An electric actuator lifts the mower's deck, and its rear eye needs an inner support. The outer end of its 8 mm pin sits in the side plate.

Take the pin's axis as datum. The eye is 16 mm wide, with its middle 10 mm from the middle of the side plate. Below it runs a box rail, 25 mm wide, lying against the side plate; its top face is 47 mm under the pin. The actuator's gear case starts 14 mm in front of the pin, reaches 20 mm below it, and is wider than the eye, 19.5 mm to each side. In use the actuator tilts down by up to 2.5°.

It pushes with 1.5 kN and may have to hold 3 kN, along the rail in either direction. Two per machine, 3,000 a year, outdoors.

The pin shares its load between side plate and bracket, so the bracket takes about 10/21 of 3 kN, or 1.43 kN. This acts 47 mm above the rail. A foot 41 mm long and 5 mm thick gives 1,430 × 47/(5 × 41²/6) = 48 MPa, well within S235.

The gear case decides how the foot lies. In front of the pin the plate ends at 11 mm, which leaves 3 mm, and about 2 mm at full tilt. The rest of the length goes backward, to 30 mm. The plate narrows to 25 mm at the top and has 9 mm corners.

The pin hole is 8.4 mm, an easy fit after coating. A flat laser-cut plate does the whole job without a bend. It is tumbled, welded upright on the rail beside the eye with 0.5 mm of play, and powder-coated.

CAD program (OpenSCAD, mm):

```openscad
// Actuator bracket.

$fn = 96;

PUSH_PIN_D = 8;
RAIL_H = 40;
RAIL_Z = 302;
ACTUATOR_AT = [73, 369];
BRACKET_T = 5;

eps = 0.01;

foot = RAIL_Z + RAIL_H / 2 - ACTUATOR_AT[1];
foot_left = -30;
top_left = -14;
right = 11;
top = 12;
corner_r = 9;

// Direction that the sloping left side faces
left_normal = 180 - atan2(top_left - foot_left, top - foot);

// Points on an arc about c, from angle a to angle b
function arc(c, r, a, b, steps = 24) =
    [for (i = [0:steps]) let (t = a + (b - a) * i / steps)
        c + r * [cos(t), sin(t)]];

module profile() {
    polygon(concat(
        [[foot_left, foot], [right, foot]],
        arc([right - corner_r, top - corner_r], corner_r, 0, 90),
        arc([top_left + corner_r * tan((left_normal - 90) / 2), top - corner_r],
            corner_r, 90, left_normal)
    ));
}

difference() {
    linear_extrude(height = BRACKET_T, center = true)
        profile();
    cylinder(h = BRACKET_T + 2 * eps, r = PUSH_PIN_D / 2 + 0.2, center = true);
}
```
